A cabinet's thin outer skin needs its top edge tied to the frame inside, at the front and again at the rear, so that it doesn't give when someone leans on it. Measured from the cabinet's centre, the skin's inner face lies 344.5 mm forward and 594.5 mm to each side, with 44.5 mm corner radii. The frame's front face is 295 mm forward, flat up to 883 mm above the floor; the worktop's underside is at 888 mm. On the right wall only, a 10 mm plate lies against the skin, reaching 300 mm forward and standing between 826 and 886 mm high. The rear has the same skin and frame but no such plate. We need 200 a year, for indoor use.

The gap to bridge is 344.5 − 295 = 49.5 mm, and both sides of it are steel that can be welded. A flat strip does that without a fold. I laser-cut it from 2 mm DC01 and have it powder-coated with the welded carcass.

Its outer edge follows the skin, including both rounded corners, so the skin is held to its true shape while it is welded. With its top at 883 mm, the strip meets the flat of the frame tube and stays 5 mm below the worktop.

The plate on the right wall would run 5 mm into the strip. Each end is therefore cut back 8 mm from the inner edge, starting 576 mm from the middle, which leaves 3 mm in front of the plate. Only one end needs this, but with both notched the strip fits either way round.

CAD program (CadQuery, mm):

```python
"""Front strip. Carries a skin's top edge on the frame; its ends are set back for the plate on the right wall.

X and Y run from the cabinet's centre, with the front toward -Y; z = 0 is the strip's underside, 881 mm above the floor.
"""

import cadquery as cq

TOP_W = 1200
TOP_D = 700
TOP_R = 50
SKIN_T = 1.5
SKIN_INSET = 4
SKIN_X, SKIN_Y, SKIN_R = TOP_W / 2 - SKIN_INSET, TOP_D / 2 - SKIN_INSET, TOP_R - SKIN_INSET
TUBE = 40
FRAME_Y = 275
PLATE_T = 2

deck = (
    cq.Workplane("XY")
    .rect(2 * (SKIN_X - SKIN_T), 2 * (SKIN_Y - SKIN_T))
    .extrude(PLATE_T)
    .edges("|Z")
    .fillet(SKIN_R - SKIN_T)
)

behind = (
    cq.Workplane("XY")
    .box(TOP_W, TOP_D, PLATE_T, centered=(True, False, False))
    .translate((0, -FRAME_Y - TUBE / 2, 0))
)

notches = (
    cq.Workplane("XY")
    .pushPoints([(side * SKIN_X, -FRAME_Y - TUBE / 2) for side in (-1, 1)])
    .rect(TUBE, 16)
    .extrude(PLATE_T)
    .edges("|Z")
    .fillet(3)
)

strip = deck.cut(behind).cut(notches)

result = strip
```
